The rover's wheels need a tyre that cannot go flat on sharp stones. Four a year.

It goes over a plain, painted aluminium rim, 160 mm in outside diameter and 140 wide. At six places, 60 degrees apart, a rivet head and a nut stand out of the rim in line across its width. They are up to 8.4 mm wide and 2 mm high, and the end of a screw stands another 0.2 mm out of each nut.

The axle must stand 125 mm above the ground. Over the tread, the nearest piece of the fork is 132 mm from the axle. On the inboard side the fork's leg passes 77 mm from the tyre's middle.

One wheel carries up to 265 N and drives with up to 20 N m at its peak. It has to grip in sand and on rock, give a little over stones, and stay on the rim when the drive reverses. Temperatures run from -10 to 35 °C.

No air means that the tyre's own walls must be the spring. I choose TPU, which bends and resists tearing, and mould it in one piece, so that the bending webs have no printed layers that could split. A mould is dear for four a year; printing would be the cheaper fallback.

Thirty webs join an inner band to the outer one. They are curved, so they bend under load at once and don't buckle suddenly. The mould's cores meet at the tyre's middle and draw out to both sides, while its outer ring opens in segments to free the zigzag tread. That asks for 0.5 degrees of draft, so a web grows from 1.1 mm at the sides to 2.3 in the middle. The cells' corners are filled by 1 mm.

Twenty zigzag bars, 3 mm high, grip the ground and bring the diameter to 250. Inside, six grooves 9.2 mm wide and about 2.5 deep fit over the rivet heads and nuts. They key the tyre against the drive torque, and it is bonded to the rim as well. The rim's outside must be masked when it is painted, since a bond on paint holds no better than the paint.

The model, in CadQuery:

```python
"""Tyre."""

import math
import cadquery as cq

BOTH = (-1, 1)


def sin(angle):
    return math.sin(math.radians(angle))


def cos(angle):
    return math.cos(math.radians(angle))


def tan(angle):
    return math.tan(math.radians(angle))


TYRE_R, TYRE_W, TREAD_H, BAND, SEAT_BAND = 125, 140, 3, 1.8, 0.8  # bands and webs as thick as at the tyre's sides
TYRE_WEBS, WEB_T, WEB_ROOT, TREAD_BARS, TREAD_W, TREAD_WAVE, TREAD_START = 30, 1.1, 1, 20, 4.5, 14, 1.8
WEB_BOW, WEB_LEAN, TYRE_DRAFT = 6, 3, 0.5  # the cells narrow from both sides to the middle, so that the mould's cores draw
RIM_R = 80
TYRE_KEYWAY = (5, 9.2)
SPOKES = 6


def tyre_cell(z):
    """The gap between two webs, at this distance from the tyre's middle."""
    grow = (TYRE_W / 2 - abs(z)) * tan(TYRE_DRAFT)
    inner, outer, half = RIM_R + 0.05 + SEAT_BAND + grow, TYRE_R - TREAD_H - BAND - grow, WEB_T / 2 + grow
    stations = ((inner, 0), ((inner + outer) / 2, WEB_BOW), (outer, WEB_LEAN))

    def side(turn, s):
        angles = [(r, turn + math.degrees((off + s * half) / r)) for r, off in stations]
        return [(r * cos(a), r * sin(a)) for r, a in angles]

    near, middle, far = side(0, 1), side(180 / TYRE_WEBS, 0), side(360 / TYRE_WEBS, -1)
    wire = (
        cq.Workplane("XY", origin=(0, 0, z))
        .moveTo(*near[0])
        .threePointArc(near[1], near[2])
        .threePointArc(middle[2], far[2])
        .threePointArc(far[1], far[0])
        .threePointArc(middle[0], near[0])
        .close()
        .val()
    )
    return wire.chamfer2D(WEB_ROOT, wire.Vertices())


def tyre_key(z):
    """The wall around a keyway, at this distance from the tyre's middle."""
    wall = SEAT_BAND + (TYRE_W / 2 - abs(z)) * tan(TYRE_DRAFT)
    return cq.Workplane("XY", origin=(0, 0, z)).rect(*[size + 2 * wall for size in TYRE_KEYWAY]).val()


def make_tyre():
    outer, half = TYRE_R - TREAD_H - BAND, TYRE_W / 2
    wave = [(-half, 1), (-0.68 * half, 1), (-0.36 * half, -1), (0.36 * half, -1), (0.68 * half, 1), (half, 1)]
    points = [(k * TREAD_WAVE / 2 + side * TREAD_W / 2, z) for side in BOTH for z, k in wave[::side]]
    bar = (
        cq.Workplane("YZ", origin=(outer + 1, 0, 0))
        .polyline(points)
        .close()
        .extrude(TREAD_H + BAND)
        .intersect(cq.Workplane("XY").circle(TYRE_R).extrude(half, both=True))
        .val()
    )
    tread = cq.Workplane("XY").polarArray(0, TREAD_START, 360, TREAD_BARS).eachpoint(lambda loc: bar.moved(loc))

    cell = cq.Solid.makeLoft([tyre_cell(z) for z in (-half, 0, half)], True)
    cells = cq.Workplane("XY").polarArray(0, 0, 360, TYRE_WEBS).eachpoint(lambda loc: cell.moved(loc))

    key = cq.Solid.makeLoft([tyre_key(z) for z in (-half, 0, half)], True)
    spokes = cq.Workplane("XY").polarArray(RIM_R, 0, 360, SPOKES)
    keys = spokes.eachpoint(lambda loc: key.moved(loc))
    keyways = (
        cq.Workplane("XY")
        .polarArray(RIM_R, 0, 360, SPOKES)
        .rect(*TYRE_KEYWAY)
        .extrude(half, both=True)
    )

    return (
        cq.Workplane("XY")
        .circle(outer + BAND)
        .extrude(half, both=True)
        .cut(cells)
        .union(keys)
        .cut(keyways)  # keyed on the rivets and nuts of the spokes
        .cut(cq.Workplane("XY").circle(RIM_R + 0.05).extrude(half, both=True))
        .union(tread)
    )


result = make_tyre()
```
